A door in the flank of a spraying aircraft swings up 75° on a hidden hinge and stays where it is left. Design the half that carries the door.

Datum: the pivot axis, which runs fore and aft inside the shell. Angles are from horizontal outboard, up positive.

- Shell bracket: two lugs, their inner faces 234 mm apart, each with an M8 pivot screw. It also has a flat stop face, 27 mm from the axis and square to the 35° direction.
- Friction washers: 48 mm diameter, 1.5 mm thick, one inside each lug. A disc spring presses each with 580 N.
- Opening: the shell's upper edge lies about 106 mm from the axis, at −35°, with a rubber seal just beyond it.
- Door: acrylic, curved, its inside 14 mm off the shell; no holes for this part. Its weight pulls with 3.7 N m.
- The latched door must press on its seal at the hinge edge too.
- 12 a year.

The pivot is inside and the door outside, so the arms must reach round the shell's edge and keep clear of it through 75°. An arc centred on the pivot does this, because it turns within its own path. Its inner radius of 117 mm leaves about 11 mm beyond the edge for the seal.

Two such necks stand 206 mm apart. Each is 25 mm thick, so with the washers they fill the 234 mm between the lugs. They are 28 mm deep, to keep them from winding up under friction and letting the door off its seal.

Each 48 mm knuckle has a recess of 32 mm, 1 mm deep, so the washer rubs only on the outer ring, where the same spring force holds more torque. A heel on each knuckle meets the stop face after 75°.

A bar 243 mm long joins the necks. Its face copies the door's inside and is bonded to it. Curves like these suit printing in PA12, and no mould would pay at twelve a year.

The model, in build123d:

```python
"""Right door yoke, drawn in the aircraft's axes: x outboard, y aft, z up. The pivot axis runs along y through DOOR_PIVOT."""

import functools
from build123d import *

BOND = 0.1
SKIN_ROWS = [
    (-1330, (70, 420), (62, 450), (54, 470), (45, 485), (35, 495), (24, 502), (12, 507), (0, 510)),
    (-1255, (110, 480), (100, 560), (88, 620), (74, 660), (58, 690), (42, 712), (22, 726), (0, 730)),
    (-1170, (170, 520), (160, 640), (142, 720), (120, 765), (96, 795), (72, 818), (38, 834), (0, 840)),
    (-1020, (290, 540), (275, 680), (245, 770), (212, 820), (184, 860), (152, 905), (84, 934), (0, 942)),
    (-860, (375, 550), (360, 700), (322, 785), (272, 850), (250, 915), (222, 990), (124, 1036), (0, 1046)),
    (-700, (450, 560), (436, 720), (402, 820), (326, 895), (300, 1000), (272, 1120), (152, 1202), (0, 1220)),
    (-520, (520, 560), (512, 750), (496, 925), (392, 1010), (328, 1120), (300, 1262), (168, 1366), (0, 1388)),
    (-320, (570, 560), (564, 760), (556, 950), (456, 1085), (366, 1210), (326, 1366), (180, 1484), (0, 1508)),
    (-90, (584, 560), (578, 760), (572, 950), (470, 1100), (384, 1238), (336, 1402), (186, 1526), (0, 1548)),
    (150, (584, 560), (578, 760), (572, 960), (476, 1110), (390, 1244), (336, 1400), (186, 1518), (0, 1540)),
    (390, (578, 560), (572, 760), (564, 955), (470, 1100), (384, 1220), (322, 1355), (178, 1458), (0, 1478)),
    (610, (530, 560), (522, 750), (508, 920), (430, 1040), (352, 1140), (286, 1250), (156, 1332), (0, 1348)),
    (800, (430, 550), (420, 720), (400, 850), (346, 940), (286, 1015), (224, 1090), (122, 1146), (0, 1158)),
    (940, (300, 520), (288, 650), (268, 745), (234, 810), (194, 860), (146, 904), (78, 936), (0, 944)),
    (1030, (180, 470), (170, 530), (156, 575), (136, 610), (112, 636), (82, 658), (44, 672), (0, 676)),
    (1100, (100, 360), (92, 385), (82, 405), (70, 420), (56, 432), (40, 441), (20, 447), (0, 450)),
]
BELLY_Z = 688
BELLY_ROWS = [
    (-1400, (520, 890), (430, 878), (340, 866), (250, 852), (160, 840), (80, 828), (0, 822)),
    (-1270, (560, 862), (465, 850), (370, 838), (275, 822), (180, 806), (90, 794), (0, 788)),
    (-1140, (620, 836), (520, 822), (420, 804), (320, 786), (220, 770), (110, 754), (0, 746)),
    (-1000, (680, 800), (580, 786), (480, 770), (380, 752), (280, 742), (140, 716), (0, 710)),
    (-880, (720, 770), (620, 748), (520, 726), (430, 706), (330, 696), (160, BELLY_Z), (0, BELLY_Z)),
    *[(y, (720, 775), (630, 742), (545, 704), (450, BELLY_Z), (340, BELLY_Z), (170, BELLY_Z), (0, BELLY_Z)) for y in (-760, -600, -380, -120, 140, 380, 580, 740)],
    (880, (720, 790), (630, 760), (545, 730), (450, 716), (340, 710), (170, 702), (0, 700)),
    (1030, (720, 810), (630, 786), (545, 760), (450, 746), (340, 738), (170, 728), (0, 726)),
    (1180, (720, 850), (630, 826), (545, 800), (450, 786), (340, 778), (170, 768), (0, 766)),
]
DOOR_SEAL = 14
DOOR_PIVOT = (282, 50, 1361)
DOOR_SWING = 75
DOOR_ROOF = 35
DOOR_NECK = 117
YOKE_REACH = 165
NECK_H, NECK_T, NECK_SPAN = 28, 25, 206
KNUCKLE_D = 48
PIVOT_HOLE = 8.3
STOP_FACE = 27
STOP_REACH = 34
FRICTION_RECESS = 32
SIDES = (1, -1)


def outline(points, plane=Plane.XY):
    """Sketch of a closed polygon of (u, v) or (u, v, corner radius)."""
    with BuildSketch(plane) as sketch:
        with BuildLine():
            Polyline(*[p[:2] for p in points], close=True)
        make_face()
        for u, v, radius in [p for p in points if len(p) == 3]:
            fillet(sketch.vertices().sort_by_distance((u, v, 0))[0], radius)
    return sketch.sketch


def both_halves(half):
    """A right half outline, completed by its mirror image."""
    return half + [(-p[0], *p[1:]) for p in reversed(half) if p[0]]


def blend(points, t):
    """Point at t (0 to 1) of the smooth cubic curve that a row of control points spans."""
    s = t * (len(points) - 3)
    k = min(max(int(s), 0), len(points) - 4)
    f = s - k
    weights = ((1 - f) ** 3, 3 * f**3 - 6 * f * f + 4, -3 * f**3 + 3 * f * f + 3 * f + 1, f**3)
    return tuple(sum(w * p[i] for w, p in zip(weights, points[k:])) / 6 for i in range(3))


NETS = {name: [[(side * x, y, z) for x, z in both_halves(half)] for y, *half in rows] for name, rows, side in (("cabin", SKIN_ROWS, 1), ("belly", BELLY_ROWS, -1))}


@functools.cache
def stringer(net, v):
    return [blend(row, v) for row in NETS[net]]


@functools.cache
def surface(net, u, v):
    """Point and outward normal of a styling net; u runs from nose to tail, v across."""
    def at(a, b):
        return Vector(blend(stringer(net, b), a))
    step = 0.0001
    return at(u, v), (at(u, v + step) - at(u, v - step)).cross(at(u - step, v) - at(u + step, v)).normalized()


@functools.cache
def skin(out=0.0, net="cabin"):
    """The cabin or the belly as one lofted solid, grown by out."""
    stations, spans, run_out = (52, 48, 2) if net == "cabin" else (39, 30, 0)
    sections = []
    for i in range(stations + 1):
        points = [point + normal * out for point, normal in (surface(net, i / stations, j / spans) for j in range(-run_out, spans + run_out + 1))]
        if i in (0, stations):
            points = [Vector(p.X, points[len(points) // 2].Y, p.Z) for p in points]
        sections.append(Wire([Edge.make_spline(points, parameters=list(range(len(points)))), Edge.make_line(points[-1], points[0])]))
    return Solid.make_loft(sections)


DOOR_HINGE = Plane(DOOR_PIVOT, x_dir=(1, 0, 0), z_dir=(0, -1, 0))


def sector(inner, outer, start, end):
    with BuildSketch() as sketch:
        with BuildLine():
            arcs = [CenterArc((0, 0), radius, start, end - start) for radius in (inner, outer)]
            for t in (0, 1):
                Line(arcs[0] @ t, arcs[1] @ t)
        make_face()
    return sketch.sketch


def hinge_yoke(hinge, pane_in, neck, arm_angle, foot_angle, heel_angle):
    """Two goosenecks on a bar that is bonded inside a pane; their heels stop it on the bracket."""
    with BuildPart() as yoke:
        with BuildSketch(*[hinge.offset(side * NECK_SPAN / 2) for side in SIDES]):
            add(sector(neck, neck + NECK_H, arm_angle, foot_angle + 3))
            Rectangle(neck + NECK_H - 1, NECK_H, rotation=arm_angle, align=(Align.MIN, Align.CENTER))
            Circle(KNUCKLE_D / 2)
            add(outline([(0, -6), (0, -STOP_REACH), (STOP_FACE, -STOP_REACH), (STOP_FACE, -6)]), rotation=heel_angle)
            Circle(PIVOT_HOLE / 2, mode=Mode.SUBTRACT)
        extrude(amount=NECK_T / 2, both=True)
        with Locations(*[hinge.offset(side * (NECK_SPAN + NECK_T) / 2) for side in SIDES]):
            Cylinder(FRICTION_RECESS / 2, 2, mode=Mode.SUBTRACT)
        extrude(hinge * sector(neck - 2, YOKE_REACH, foot_angle, foot_angle + 40), (NECK_SPAN + NECK_T) / 2 + 6, both=True)
        add(skin(pane_in - BOND), mode=Mode.INTERSECT)
    return yoke.part


@functools.cache
def make_right_door_yoke():
    return hinge_yoke(DOOR_HINGE, DOOR_SEAL, DOOR_NECK, -128, -48, DOOR_ROOF - DOOR_SWING)


result = make_right_door_yoke()
```
